A toy quadcopter's camera tilts under the nose, and this piece carries it. All sizes are from the tilt axis. The camera is a barrel of 5.6 mm radius and 16.3 mm length, with 3 mm trunnions reaching 10.4 mm to each side and a 3 x 1 mm O-ring on each. It must stay at whatever angle a finger leaves it.

At level, two lugs on the barrel, 7.3 mm to each side and reaching 6.6 mm back, must land on a stop 1.7 mm above the axis. The body offers a window 23.8 mm wide that ends 8.4 mm behind the axis. Over it is a shelf 5.8 mm up and 0.95 thick, with 1.6 mm holes 10.1 mm to each side and 3.7 mm back. Fingers from the shelf hold the trunnions down, 9.45 to 10.4 mm out. The yearly number is 300,000.

The camera has to drop in from above with its O-rings on, so the seats are open slots that the shelf's fingers close. Two cheeks carry them, tied by a floor and a wall behind the barrel. It is one ABS moulding, parted at the tilt axis.

Each seat has two widths. The outer part is 3.2 mm wide, for the trunnion to turn in. The inner part is 4.7 mm wide, and the O-ring measures 5 mm outside, so it is squeezed 0.15 mm a side. That friction holds the angle without a spring or a screw to adjust.

The wall follows the barrel with 0.2 mm of clearance and is 1 mm thick at its top. Its back stands nearly upright, so it widens to 3.4 mm at the floor, where a groove from below hollows it. Its top edge lies 1.7 mm above the axis, so it is also the stop at level.

Bosses on the cheeks meet the shelf at its two holes, with pilots for 1.4 mm thread-forming screws driven from above. The cheeks' front is rounded to the barrel's radius.

Solid cheeks would be 3.3 mm thick, over three times the wall's top, and would cool slowly and sink. So each cheek has a pocket from below, 1.35 mm wide, that leaves about 1 mm beside it and under the O-ring's seat and the pilot. Under the trunnion's narrower seat it leaves 1.75 mm. The thickest spot left, ahead of each trunnion's slot, is small and measures about 2.3 mm. The groove in the wall's foot leaves about 1 mm before and behind it, and up to 1.8 mm above.

The mould's lower half forms the pockets and the groove. They show from below, and the pockets also from ahead, where they run out through the cheeks' rounded front. Above each of these openings the front tapers from 1 mm to an edge of 0.3 mm, as wide as the pocket. Look there for short shots in the first mouldings.

CAD program (FreeCAD, mm):

```python
"""Camera mount."""

import math
import FreeCAD as App
import Part
from FreeCAD import Vector

WALL = 1.0  # shells
THIN = 0.95  # ribs and small mouldings
FINE_DRAFT = 0.6  # ribs, bosses and pockets
GAP = 0.05  # between mouldings that close on each other
PLAY = 0.1  # a side, between mouldings that slide or turn
CAMERA_Y, CAMERA_Z = -32, 8.4
BELLY_Z = 3.3
DECK_Z = 14.2
COLLAR = [(-29.6, DECK_Z), (-24.3, 5.5), (-23.6, BELLY_Z)]  # the front rim behind the camera, in side view
SMALL_SCREW, SMALL_PILOT, BOSS_D = (1.4, 5), 1.1, 3
SHELF_BACK_Y = -26.7
BARREL_R, BARREL_HALF, CHEEK_X, CHEEK_ROUND = 5.6, 8.15, 11.7, 1
TRUNNION_D, TRUNNION_X, RING_CORD, RING_SQUEEZE = 3, 10.4, 1, 0.15
STOP_LUG_Z = 1.7
MOUNT_SCREW_X, MOUNT_SCREW_Y = 10.1, -28.3

XZ = App.Rotation(Vector(1, 0, 0), 90)
YZ = App.Rotation(Vector(1, 1, 1), 120)


def sin(degrees):
    return math.sin(math.radians(degrees))


def cos(degrees):
    return math.cos(math.radians(degrees))


def tan(degrees):
    return math.tan(math.radians(degrees))


def chain(points):
    """Edges through points; a pair of points is an arc through the first to the second."""
    edges, here = [], Vector(*points[0], 0)
    for step in points[1:]:
        if isinstance(step[0], tuple):
            middle, end = [Vector(*p, 0) for p in step]
            edges.append(Part.Arc(here, middle, end).toShape())
        else:
            end = Vector(*step, 0)
            edges.append(Part.LineSegment(here, end).toShape())
        here = end
    return edges


def profile(points, rotation, base=Vector(0, 0, 0)):
    """The closed face through points, on the plane with that rotation and base."""
    face = Part.Face(Part.Wire(chain([*points, points[0]])))
    face.Placement = App.Placement(base, rotation)
    return face


def rectangle(x0, x1, y0, y1, z):
    corners = [(x0, y0), (x1, y0), (x1, y1), (x0, y1), (x0, y0)]
    return Part.makePolygon([Vector(x, y, z) for x, y in corners])


def drafted_pin(diameter, x, y, z0, z1, angle=FINE_DRAFT):
    """A round pin that has its diameter at z0 and narrows toward z1."""
    r, height = diameter / 2, abs(z1 - z0)
    return Part.makeCone(r, r - height * tan(angle), height, Vector(x, y, z0), Vector(0, 0, 1 if z1 > z0 else -1))


def block(x0, x1, y0, y1, z0, z1, angle):
    """A block that has its full size at z0 and narrows toward z1."""
    d = abs(z1 - z0) * tan(angle)
    return Part.makeLoft([rectangle(x0, x1, y0, y1, z0), rectangle(x0 + d, x1 - d, y0 + d, y1 - d, z1)], True, True)


def across(points, x0, x1):
    """A side view (y, z) drawn out along x."""
    return profile(points, YZ, Vector(x0, 0, 0)).extrude(Vector(x1 - x0, 0, 0))


def both(shape):
    return [shape, shape.mirror(Vector(0, 0, 0), Vector(1, 0, 0))]


def pilot_hole(x, y, top, screw, pilot, through):
    """The hole for a thread-forming screw that first passes through so much."""
    return drafted_pin(pilot + 0.03, x, y, top + 0.1, top - (screw[1] - through) - 0.6)


def between_cheeks(z):
    return block(-BARREL_HALF - 0.25, BARREL_HALF + 0.25, -25, 25, 7, z, FINE_DRAFT)


def make_camera_mount():
    """About the tilt axis: two cheeks with the trunnions' seats, and the floor and wall that tie them."""
    inner, back_y, deck = BARREL_HALF + 0.15, COLLAR[2][0] - CAMERA_Y - GAP, DECK_Z - CAMERA_Z
    rim_x, corner = CHEEK_X - 0.15, CHEEK_ROUND * (1 - sin(45))
    side = [(inner - 0.5, 0), (CHEEK_X - GAP, 0), (rim_x, BARREL_R - CHEEK_ROUND), ((rim_x - corner, BARREL_R - corner), (rim_x - CHEEK_ROUND, BARREL_R)), (inner - 0.5, BARREL_R)]
    section = profile(side, XZ)
    nose = section.revolve(Vector(0, 0, 0), Vector(1, 0, 0), 180)
    upper = section.extrude(Vector(0, back_y, 0))
    lower = upper.mirror(Vector(0, 0, 0), Vector(0, 0, 1))
    boss = drafted_pin(BOSS_D - 0.2, MOUNT_SCREW_X, MOUNT_SCREW_Y - CAMERA_Y, BARREL_R - 1.5, deck)
    cheek = nose.fuse([upper, lower, boss]).removeSplitter()
    cheek = cheek.cut(across([(back_y - 0.25, -7), (back_y - 0.15, 0), (back_y - 0.3, STOP_LUG_Z), (SHELF_BACK_Y - CAMERA_Y + 0.2, deck), (10, deck), (10, -7)], 0, 15))
    for width, x in ((TRUNNION_D + 2 * PLAY, TRUNNION_X + PLAY), (TRUNNION_D + 2 * (RING_CORD - RING_SQUEEZE), inner + RING_CORD + PLAY)):
        r, lean = width / 2, 7 * tan(FINE_DRAFT)
        cheek = cheek.cut(across([(-r - lean, 7), (-r, 0), ((0, -r), (r, 0)), (r + lean, 7)], 0, x))
    cheek = cheek.cut(pilot_hole(MOUNT_SCREW_X, MOUNT_SCREW_Y - CAMERA_Y, deck, SMALL_SCREW, SMALL_PILOT, THIN))
    clear = BARREL_R + 2 * PLAY
    # Coring from below, which leaves about a wall's thickness
    front, seat, foot = BARREL_R - WALL, TRUNNION_D / 2 + RING_CORD - RING_SQUEEZE + WALL, clear + WALL
    pilot_back = MOUNT_SCREW_Y - CAMERA_Y + SMALL_PILOT / 2 + WALL
    # in a cheek: passes under the seat and the pilot, and rises ahead of them and behind
    pocket = block(inner + WALL, CHEEK_X - GAP - WALL, -7, back_y - WALL - 0.2, -6, 4, FINE_DRAFT)
    pocket = pocket.common(across([(-6, -7), (-6, -2.6), (-front - 0.03, -2.6), (-front, 0), (-3.9, 2.4), (-seat - GAP, 2.4), (-seat, 0), ((0, -seat), (seat, 0)), (pilot_back, 0), (pilot_back + GAP, 3.5), (5.75, 3.5), (7.3, 1), (7.3, -7)], 0, 15))
    # in the wall's foot: follows the barrel
    groove = block(-inner, inner, 0, clear + 0.15, -6, -3, FINE_DRAFT)
    groove = groove.common(across([(foot * cos(65), -foot * sin(65)), ((foot * cos(50), -foot * sin(50)), (foot * cos(34), -foot * sin(34))), (7, -foot * sin(34)), (7, -foot * sin(65))], -10, 10))
    cheeks = [c.cut(between_cheeks(-7)) for c in both(cheek)]
    lip_z = -BARREL_R + 0.5
    lip_y = math.sqrt(clear**2 - lip_z**2)
    wall = across([(lip_y, -BARREL_R), (lip_y, lip_z), ((clear * cos(30), -clear * sin(30)), (clear, 0)), (clear + 0.03, STOP_LUG_Z), (clear + WALL + 0.03, STOP_LUG_Z), (clear + WALL + 0.15, -BARREL_R + WALL), (back_y - 0.3, -BARREL_R + WALL), (back_y - 0.3, -BARREL_R)], -inner - 0.3, inner + 0.3)
    mount = wall.fuse(cheeks).removeSplitter()
    return mount.cut([*both(pocket), groove]).removeSplitter()


result = make_camera_mount()
Part.show(result)
```
